At the tip of each drone arm this part carries the motor above and encloses its controller below. Datum: the rotor's axis where it meets the arm's, x outward, z up.

The arm is a 30 mm tube with a 1 mm wall, ending at x = -61. It must come off for repair. An M4 screw tip enters it from above at x = -85 to set it square.

The motor's 56 mm foot sits at z = 0, with a 30 mm spigot 2 mm deep and four M4 screws on a 44 mm circle, at 45° to x. The motor is 106 mm across above z = 5. A 15 mm washer and a screw on its shaft's lower end turn inside the spigot and reach down to z = -5. Its leads, with an 11 mm plug, drop at (-32.5, 18.5).

The controller, 60 × 47.5 × 12 mm, stands on a flat lid held by M3 screws at (42.5, ±22) and (-51.5, ±27.5). Supply plugs of 5.5 mm come from the tube.

Loads are 150 N upward and 5.7 N m about the rotor's axis. Rain, rinsing. 4,000 a year.

At 4,000 a year a die pays, and one A380 casting joins the clamp, the motor seat and the controller's box.

The box opens downward, with 2° of draft on each face, so that its walls grow from 2 mm at the rim to 3.3 mm at the deck. It is 21 mm deep: 3 mm of deck under the motor, 12 mm of controller, and 6 mm between them for screw heads and the turning end of the shaft, which clears the controller by 4 mm. The leads must run behind and beside the controller, never across it under the shaft. Four bosses carry the lid's threads.

The tube slides 43 mm into a socket bored to 30.05 mm. A 2.5 mm slit below it is narrowed by two M3 screws, set 19 mm from the tube's axis so that they close the socket rather than fold its lugs. The lug's root is rounded at 3.5 mm against cracking. The screws take only 0.6 N m, to spare the tube's thin wall.

Where socket meets box, a 40 mm collar stiffens the joint and ends 2 mm short of the motor. A 12 mm hole passes the supply plugs, and a 15 mm one the motor's plug.

CAD program (CadQuery, mm):

```python
"""Motor housing."""

import math
import cadquery as cq

M3_CLEAR = 3.4
M4_CLEAR = 4.5
TUBE_D, TUBE_WALL = 30, 1
CLAMP_BORE = TUBE_D + 0.05
CLOCK_D = 4
CLOCK_L = 6
CLOCK_PAD_D = 10
CLOCK_Z = TUBE_D / 2 - TUBE_WALL + CLOCK_L
HOUSING_CLOCK_X = -85
LUG_W, LUG_H, LUG_SCREW_Z, LUG_SEAT, SLIT_W = 14, 25, 19, 5.5, 2.5  # the screws lie close to the tube, so that they draw the socket shut without folding its lugs
HOUSING_EDGE = [(54, 0), (47, 27), (-57, 33)]
HOUSING_H, HOUSING_WALL, HOUSING_DECK, HOUSING_R, CAST_DRAFT = 21, 2, 3, 5, 2
MOTOR_SOCKET_D, MOTOR_SOCKET_FROM, MOTOR_SEAT = 35, -104, -61
COLLAR_D, COLLAR_FROM, COLLAR_TO = 40, -66, -55
HOUSING_LUG, HOUSING_LUG_SCREWS, HOUSING_SLIT_TO, HOUSING_LUG_R = (-100, -78), (-94.5, -83.5), -72, 3.5  # the lug's root is rounded
LEAD_HOLE_D, LEAD_HOLE_Z, PHASE_HOLE_D, PHASE_HOLE = 12, -9, 15, (-32.5, 18.5)  # each passes the plugs of its leads
LID_SCREWS = [(42.5, 22), (-51.5, 27.5)]
LID_THREAD = 8
BOSS_D = 7
CARRIER_PILOT = 30
CARRIER_PCD = 44
SIDES = (-1, 1)


def tan(degrees):
    return math.tan(math.radians(degrees))


def outline(points, radius, inset=0):
    """A closed outline with its corners rounded, drawn in by inset."""
    wire = cq.Wire.makePolygon([cq.Vector(x, y, 0) for x, y in points], close=True)
    if inset:
        wire = wire.offset2D(-inset, "intersection")[0]
    return cq.Sketch().face(wire).vertices().fillet(radius)


def turned(profile):
    """A solid of revolution about the X axis from (radius, station) points."""
    return cq.Workplane("XY").polyline([(s, r) for r, s in profile]).close().revolve(360, (0, 0, 0), (1, 0, 0))


def tapped(d, pitch, mouth, depth):
    """A blind tapped hole, upwards: the thread at its major diameter, then the tap drill's end and point."""
    core, end = (d - pitch) / 2, depth + 3 * pitch
    return (
        cq.Workplane("XZ")
        .polyline([(0, 0), (d / 2, 0), (d / 2, depth), (core, depth), (core, end), (0, end + core / tan(70))])
        .close()
        .revolve(360, (0, 0, 0), (0, 1, 0))
        .translate(mouth)
    )


def clamp_screw_cuts(x, z):
    """A screw across a slit: counterbore and clearance in the near lug, thread in the far one."""
    seat = cq.Workplane("ZX", origin=(x, LUG_SEAT, z)).circle(6.5 / 2).extrude(TUBE_D - LUG_SEAT)
    clearance = cq.Workplane("ZX", origin=(x, 0, z)).circle(M3_CLEAR / 2).extrude(LUG_W)
    thread = cq.Workplane("ZX", origin=(x, -LUG_W, z)).circle(3 / 2).extrude(LUG_W)
    return seat, clearance, thread


def slit(x0, x1, z):
    middle, end = (x0 + x1) / 2 - SLIT_W, x1 - SLIT_W / 2
    return cq.Workplane("XY", origin=(middle, 0, 0)).slot2D(2 * (end - middle) + SLIT_W, SLIT_W).extrude(z)


HOUSING_PLAN = [*HOUSING_EDGE, *((x, -y) for x, y in reversed(HOUSING_EDGE[1:]))]
LID_HOLES = [(x, s * y) for x, y in LID_SCREWS for s in SIDES]


def housing_room():
    """The controller's room, open below, round the bosses for the lid."""
    floor = cq.Workplane("XY", origin=(0, 0, -HOUSING_H))
    room = floor.placeSketch(
        outline(HOUSING_PLAN, HOUSING_R - HOUSING_WALL, HOUSING_WALL + HOUSING_H * tan(CAST_DRAFT))
    ).extrude(HOUSING_H - HOUSING_DECK, taper=CAST_DRAFT)
    for x, y in LID_HOLES:
        boss = cq.Workplane("XY", origin=(x, y, -HOUSING_H)).circle(BOSS_D / 2).extrude(HOUSING_H, taper=-CAST_DRAFT)
        room = room.cut(boss)
    return room


def housing_casting():
    """The motor housing before its bores are cut."""
    lug_from, lug_to = HOUSING_LUG
    socket = turned([(0, MOTOR_SOCKET_FROM), (MOTOR_SOCKET_D / 2, MOTOR_SOCKET_FROM), (MOTOR_SOCKET_D / 2, COLLAR_FROM), (COLLAR_D / 2, COLLAR_FROM + 4), (COLLAR_D / 2, COLLAR_TO - 1.5), (0, COLLAR_TO)])
    lug = (
        cq.Workplane("XY", origin=((lug_from + lug_to) / 2, 0, -LUG_H))
        .placeSketch(cq.Sketch().rect(lug_to - lug_from, LUG_W).vertices().fillet(2.5))
        .extrude(LUG_H / 2, taper=-CAST_DRAFT)
    )
    root = cq.selectors.BoxSelector(
        (lug_from - 2, -LUG_W, -MOTOR_SOCKET_D / 2 - 1), (lug_to + 2, LUG_W, -CLAMP_BORE / 2)
    )
    socket = socket.union(lug).edges(root).fillet(HOUSING_LUG_R)
    housing = cq.Workplane("XY").placeSketch(outline(HOUSING_PLAN, HOUSING_R)).extrude(-HOUSING_H, taper=CAST_DRAFT)
    clock_pad = (
        cq.Workplane("XY", origin=(HOUSING_CLOCK_X, 0, CLOCK_Z))
        .circle(CLOCK_PAD_D / 2)
        .extrude(-CLOCK_Z / 2, taper=-10 * CAST_DRAFT)
    )
    return socket.union(housing).union(clock_pad).cut(housing_room())


part = housing_casting()
part = part.cut(turned([(0, MOTOR_SOCKET_FROM), (CLAMP_BORE / 2 + 0.5, MOTOR_SOCKET_FROM), (CLAMP_BORE / 2, MOTOR_SOCKET_FROM + 0.5), (CLAMP_BORE / 2, MOTOR_SEAT), (0, MOTOR_SEAT)]))
part = part.cut(cq.Workplane("XY", origin=(HOUSING_CLOCK_X, 0, 0)).circle(CLOCK_D / 2).extrude(CLOCK_Z))
part = part.cut(
    cq.Workplane("YZ", origin=(MOTOR_SEAT, 0, LEAD_HOLE_Z)).circle(LEAD_HOLE_D / 2).extrude(COLLAR_TO + 5 - MOTOR_SEAT)
)
deck = cq.Workplane("XY")
part = part.cut(deck.circle(CARRIER_PILOT / 2).extrude(-HOUSING_H))
part = part.cut(
    cq.Workplane("XY").polarArray(CARRIER_PCD / 2, 45, 360, 4).circle(M4_CLEAR / 2).extrude(-HOUSING_H)
)
part = part.cut(cq.Workplane("XY").pushPoints([PHASE_HOLE]).circle(PHASE_HOLE_D / 2).extrude(-HOUSING_H))
for x, y in LID_HOLES:
    part = part.cut(tapped(3, 0.5, (x, y, -HOUSING_H), LID_THREAD))
part = part.cut(slit(MOTOR_SOCKET_FROM, HOUSING_SLIT_TO, -2 * LUG_H))
for x in HOUSING_LUG_SCREWS:
    for tool in clamp_screw_cuts(x, -LUG_SCREW_Z):
        part = part.cut(tool)

result = part
```
